Our hydraulic valve needs a plate on top to carry its type and port markings. It lies on a flat iron face, 68 x 46 mm with 2 mm corner radii, and must not stand out over the edges.

Measured from one short end and from the centre line, the face has:
- four bolt counterbores, 9.4 mm across, at (13, ±15.5) and (53.5, ±16.25). The M5 bolts go in from above with the plate in place, so it must never cover a counterbore's edge;
- two M3 threads, 6.5 mm deep, at (8.5, 0) and (59.5, 0), for M3 x 6 pan-head screws with 5.6 mm heads.

The markings need a clear field at least 30 mm long between the bolts. The plate carries no load. It gets coolant splashes and warms with the oil to 60 °C. We build 20,000 valves a year, with one plate each.

This is a flat sheet with six holes, and at 20,000 a year a die that pierces and blanks it pays. Aluminium 5052 does not rust under coolant. Black paint covers it.

The sheet is 0.5 mm thick, so 5.5 mm of each M3 x 6 screw still enters the body. The 3.4 mm screw holes let the plate shift by 0.2 mm at most, and the other sizes follow from that. The outline is 67.5 x 45.5 mm, 0.25 mm inside the body's edge all round, so a shifted plate still does not overhang. The bolt holes are 10 mm, 0.3 mm wider all round than the counterbores, so they stay clear too.

The narrowest web, between a bolt hole and the long edge, is 22.75 - 16.25 - 5 = 1.5 mm. That is three sheet thicknesses, enough to pierce cleanly. Between the two pairs of bolt holes 30.5 mm stays free for the markings.

The part in build123d (millimetres):

```python
"""Nameplate."""

from build123d import *

BODY_L = 68
BODY_W = 46
BODY_R = 2
BOLT_X = 13
BOLTS = [(BOLT_X, 15.5), (BOLT_X + 40.5, 16.25), (BOLT_X + 40.5, -16.25), (BOLT_X, -15.5)]  # ISO 4401-03 (NG6)
PLATE_T, PLATE_INSET, PLATE_HOLE = 0.5, 0.25, 10
PLATE_SCREWS = [(BODY_L / 2 + side * 25.5, 0) for side in (-1, 1)]
SCREW_HOLE = 3.4

with BuildPart() as plate:
    with BuildSketch():
        with Locations((BODY_L / 2, 0)):
            RectangleRounded(BODY_L - 2 * PLATE_INSET, BODY_W - 2 * PLATE_INSET, BODY_R)
        with Locations(*BOLTS):
            Circle(PLATE_HOLE / 2, mode=Mode.SUBTRACT)
        with Locations(*PLATE_SCREWS):
            Circle(SCREW_HOLE / 2, mode=Mode.SUBTRACT)
    extrude(amount=PLATE_T)

result = plate.part
```
